We need the plate that moves 400 W from a processor lid, 68 x 71.4 mm, into water-glycol at 2 l/min. Measure from the centre of its upper sealing face; sizes are X by Y.

- Above sits a 72 x 84 body with a cavity 49 x 60, 3.15 high. An O-ring round it presses on this face out to 56.6 x 67.6.
- Coolant comes down through a 42 x 10 window in a gasket and leaves at both Y ends. The gasket's free underside is 2.7 up and wants 0.2 to 0.4 of squeeze.
- The body has M3 threads, 5 deep, at (±31.5, ±12.5), (±31.5, ±37.5) and (±9, ±37.5).
- Screw heads, 5.5 across, hang 3 down at (±17, ±37.8), clear of the lid.

Pressure is 1.5 bar; bow at most 0.02 mm, lid face flat within 0.03. Yearly need: 1,000.

Half-hard copper carries the heat. The fins are skived from a pad left on the milled plate: 72 of them, 0.3 thick at 0.6 pitch, which gives 71 x 2 x 3 x 56 = 23,900 mm² of channel wall. They run along Y, so coolant from the middle leaves at both ends. Their tips stand 3.0 up and squeeze the gasket by 0.3. Skiving needs open sides, so the land round the fins is flat, and the O-ring seals on it.

The plate is 4 thick. The hanging screw heads then stay 1 mm off the lid, and 1.5 bar bows it about 0.01 mm; 3 mm would leave no gap and bow 0.025.

Twelve countersinks, 7.1 across, sink the M3 heads 0.2 below the lid face. The four at the sides lie mostly over the lid's edge and cost some contact there. The face is lapped, and the plate is nickel plated.

The model, in FreeCAD:

```python
"""Cold plate. Origin at the centre of the lid face, Z up; the brief's sealing face is at Z = 4."""

import FreeCAD as App
import Part
from FreeCAD import Vector

EDGE = 0.3  # chamfer on handled edges
PLATE_W, PLATE_L, PLATE_T, PLATE_R = 72, 84, 4, 4
FIN_T, FIN_PITCH = 0.3, 0.6
FINS, FIN_H, FIN_L = 72, 3, 56
SCREW_CLEAR = 3.4
SCREW_HEAD = 6.72
SCREW_SUNK = 0.2
SCREW_X, SCREW_Y, SCREW_END_X = 31.5, 37.5, 9
SINK_D = SCREW_HEAD + 2 * SCREW_SUNK
CORNERS = [(-1, -1), (-1, 1), (1, 1), (1, -1)]
BODY_SCREWS = [(x * i, y * j) for x, y in ((SCREW_X, SCREW_Y / 3), (SCREW_X, SCREW_Y), (SCREW_END_X, SCREW_Y)) for i, j in CORNERS]
CAP_CLEAR = 6
COVER_SCREW_X, COVER_SCREW_Y = 17, 37.8
COVER_SCREWS = [(COVER_SCREW_X * i, COVER_SCREW_Y * j) for i, j in CORNERS]

plate = Part.makeBox(PLATE_W, PLATE_L, PLATE_T, Vector(-PLATE_W / 2, -PLATE_L / 2, 0))
plate = plate.makeFillet(PLATE_R, [e for e in plate.Edges if e.BoundBox.ZLength > PLATE_T / 2])
plate = plate.makeChamfer(EDGE, [e for e in plate.Edges if e.CenterOfMass.z < EDGE])

holes = []
for x, y in BODY_SCREWS:
    shank = Part.makeCylinder(SCREW_CLEAR / 2, PLATE_T + 2, Vector(x, y, -1))
    sink = Part.makeCone(SINK_D / 2, 0, SINK_D / 2, Vector(x, y, 0))  # 90 degree countersink
    holes += [shank, sink]
for x, y in COVER_SCREWS:
    holes.append(Part.makeCylinder(CAP_CLEAR / 2, PLATE_T + 2, Vector(x, y, -1)))
for hole in holes:
    plate = plate.cut(hole)

fins = []
for i in range(FINS):
    x = (i - (FINS - 1) / 2) * FIN_PITCH
    fins.append(Part.makeBox(FIN_T, FIN_L, FIN_H, Vector(x - FIN_T / 2, -FIN_L / 2, PLATE_T)))

result = plate.multiFuse(fins).removeSplitter()
Part.show(result)
```
